- Carries three live 160 A, 380 V poles on an earthed steel bar, 30 × 8 mm.
- Datum: middle pole, bar's centre line and top face; y runs rearward. Poles at x = −50, 0, 50.
- Bar: M6 threads at x = ±25, y = 0.
- Copper rests 4 mm above the bar's top, held by M6 bolts from below at y = −79, −50 and 56.
- Front copper spans 13 mm left to 8 mm right of each pole's middle. The rear strip is 20 × 6 mm, from y = 22.
- Under that strip, at y = 30, hangs an M6 bolt head 4 mm high.
- Cables: 150 N on any one terminal, at y = −116 or 97.
- Insulation: 5.5 mm through air, 6.3 mm along surfaces.
- Room: x = ±76; moving parts pass 31 mm above the bar.
- Dusty air, 40 °C. 2,000 a year; moulds without side cores.

One BMC moulding insulates all three poles and carries their cable loads to two bolts. It is pressed in a hot mould parted at the bar's face; its walls have 1° draft along the pressing direction.

The floor is 4 mm thick, 146 mm wide, and runs from y = −95 to 66. An upward pull on a front terminal tips it about the bar's rear edge: 150 N × 131 / 15 = 1,310 N on the two bolts together. Two walls along the bar and four ribs across it therefore stiffen the middle. Barriers reaching 20 mm above the bar part the poles and stiffen the overhangs; in front they slope down, where bending is less.

Skirts 13 mm deep grip the bar with 0.2 mm play each side, so the base cannot turn. They also lengthen the surface path from the bolt heads below; those at y = 30 sit in 13 mm holes.

Low lands beside the front copper and ribs beside the rear strips, also with 0.2 mm play, take sideways pulls. The loaded moulding must still be proved by test.

The model, in build123d:

```python
"""Pole base. Sits on the bar between two skirts; x from the middle pole."""

from math import cos, radians, sin, tan
from build123d import *

DRAFT = 1
PLAY = 0.2
CLEAR = {3: 3.4, 4: 4.5, 5: 5.5, 6: 6.6, 8: 9, 10: 11}  # clearance holes
BAR_L = 380
BAR_W = 30
POLE_PITCH = 50
POLES = [143.5 + k * POLE_PITCH for k in range(3)]
INSULATOR_BOLTS = [POLES[0] + (k - 0.5) * POLE_PITCH for k in range(4)]
BASE_BOLTS = INSULATOR_BOLTS[1:3]
BASE_W, BASE_Y, BASE_T, BASE_WALL, BASE_H, BASE_PAD, BASE_SKIRT = 146, (-95, 66), 4, 4, 20, 1.5, 13
SIDE_TOE, BARRIER_SLOPE, PAD_END, BOLT_BOX, BASE_CORNER = -76, 35, -58, 22, (5, 12)
STRIP_W, STRIP_T = 16, 6
FRONT_BOLT_Y = -79
BLOCK_BOLT_Y = -50
FLANGE_T = 1
LUG_T = 4
REAR_W = 20
REAR_Y = (22, 108)
BRAID_BOLT_Y = 30
REAR_BOLT_Y = 56
BRAID_HEAD_ROOM = 13
ON_END = (Align.CENTER, Align.CENTER, Align.MIN)
HANGING = (Align.CENTER, Align.CENTER, Align.MAX)


def outline(corners):
    """A face from its corners (a, b) or (a, b, radius)."""
    points, arcs, edges = [Vector(*c[:2]) for c in corners], [], []
    for corner, before, p, after in zip(corners, points[-1:] + points, points, points[1:] + points):
        back, on, r = (before - p).normalized(), (after - p).normalized(), sum(corner[2:])
        half = radians(back.get_angle(on)) / 2
        arcs.append((p + back * (r / tan(half)), p + (back + on).normalized() * (r / sin(half) - r), p + on * (r / tan(half))))
    for (_, _, last), (start, middle, end) in zip(arcs[-1:] + arcs, arcs):
        if (start - last).length > 1e-6:
            edges.append(Edge.make_line(last, start))
        if (end - start).length > 1e-6:
            edges.append(Edge.make_three_point_arc(start, middle, end))
    face = Face(Wire(edges))
    return face if face.normal_at().Z > 0 else -face


def oblong(a, b, radius=0):
    """A rectangle between the limits a and b."""
    return outline([(a[0], b[0], radius), (a[1], b[0], radius), (a[1], b[1], radius), (a[0], b[1], radius)])


def about(middle, width):
    return middle - width / 2, middle + width / 2


def prism(face, plane, start, end, taper=0, mode=Mode.ADD):
    """Extrudes a face between two offsets of a plane; a taper narrows it toward the end."""
    face = plane.offset(start) * face
    extrude(face if end > start else -face, abs(end - start), taper=taper, mode=mode)


def pad(x, y, start, end, radius=0, mode=Mode.ADD):
    """A moulded block or pocket along z, drafted toward its end."""
    prism(oblong(x, y, radius), Plane.XY, start, end, DRAFT, mode)


def holes(plane, spots, diameter, depth=None):
    """Holes square to a plane: through all, or blind."""
    with Locations(*[plane.location * Pos(*spot) for spot in spots]):
        Cylinder(diameter / 2, depth or 2 * BAR_L, align=HANGING if depth else Align.CENTER, mode=Mode.SUBTRACT)


def cored(plane, spots, diameter, depth):
    """Moulded holes that widen from a plane upward."""
    with Locations(*[plane.location * Pos(*spot) for spot in spots]):
        Cone(diameter / 2, diameter / 2 + depth * tan(radians(0.6 * DRAFT)), depth, align=ON_END, mode=Mode.SUBTRACT)


half, (front, rear), poles = BASE_W / 2, BASE_Y, [x - POLES[1] for x in POLES]
wall_y, between = -BAR_W / 2 - PLAY, about(0, POLE_PITCH)
with BuildPart() as base:
    side = [(half - BASE_CORNER[0], front, 4), (half, front + BASE_CORNER[1], 10), (half, BAR_W / 2 + 6, 3), (half - 8, BAR_W / 2 + 6), (half - 8, rear, 4)]
    prism(outline(side + [(-x, *rest) for x, *rest in side[::-1]]), Plane.XY, 0, BASE_T, DRAFT)
    for y in ((wall_y - BASE_WALL, wall_y), (-wall_y, BASE_WALL - wall_y)):
        pad(about(0, BASE_W - 2), y, 0, -BASE_SKIRT)
        pad(about(0, BASE_W - 2), y, BASE_T, BASE_H - 1)
    for x in (x for middle in between for x in about(middle, BOLT_BOX)):  # ribs that carry the poles' load across the bar
        pad(about(x, BASE_WALL), (wall_y - 1, 1 - wall_y), BASE_T, BASE_H - 2)
    for x, toe in [(x, front + 2) for x in between] + [(x, SIDE_TOE) for x in about(0, BASE_W - BASE_WALL - 1)]:
        with BuildPart():  # barriers that slope down to the front
            pad(about(x, BASE_WALL), (toe, wall_y - 1), BASE_T, BASE_H)
            split(bisect_by=Plane((0, toe, BASE_T + 1), z_dir=(0, sin(radians(BARRIER_SLOPE)), -cos(radians(BARRIER_SLOPE)))))
    for x in between:
        pad(about(x, BASE_WALL), (1 - wall_y, rear - 1), BASE_T, BASE_H)
    channel = (-STRIP_W / 2 - FLANGE_T - LUG_T - PLAY, STRIP_W / 2 + PLAY)
    lands = [BASE_CORNER[0] + 1 - half, *[x + edge for x in poles for edge in channel], half - BASE_CORNER[0] - 1]
    for x in zip(lands[::2], lands[1::2]):  # lands that hold each blowout coil and its lug sideways
        pad(x, (front + 0.5, PAD_END), BASE_T, BASE_T + BASE_PAD, 1)
    for x in poles:
        pad(about(x, 22), (front + 1, PAD_END), 0, -BASE_PAD, 3)
        for side in (-1, 1):  # ribs that keep the rear terminal straight
            pad(about(x + side * (REAR_W / 2 + 1.7), 3), (REAR_Y[0] + 20, rear - 3), BASE_T, BASE_T + STRIP_T)
    holes(Plane.XY, [(x, y) for x in poles for y in (FRONT_BOLT_Y, BLOCK_BOLT_Y, REAR_BOLT_Y)] + [(x - POLES[1], 0) for x in BASE_BOLTS], CLEAR[6])
    cored(Plane.XY, [(x, BRAID_BOLT_Y) for x in poles], BRAID_HEAD_ROOM, BASE_T)

result = base.part
```
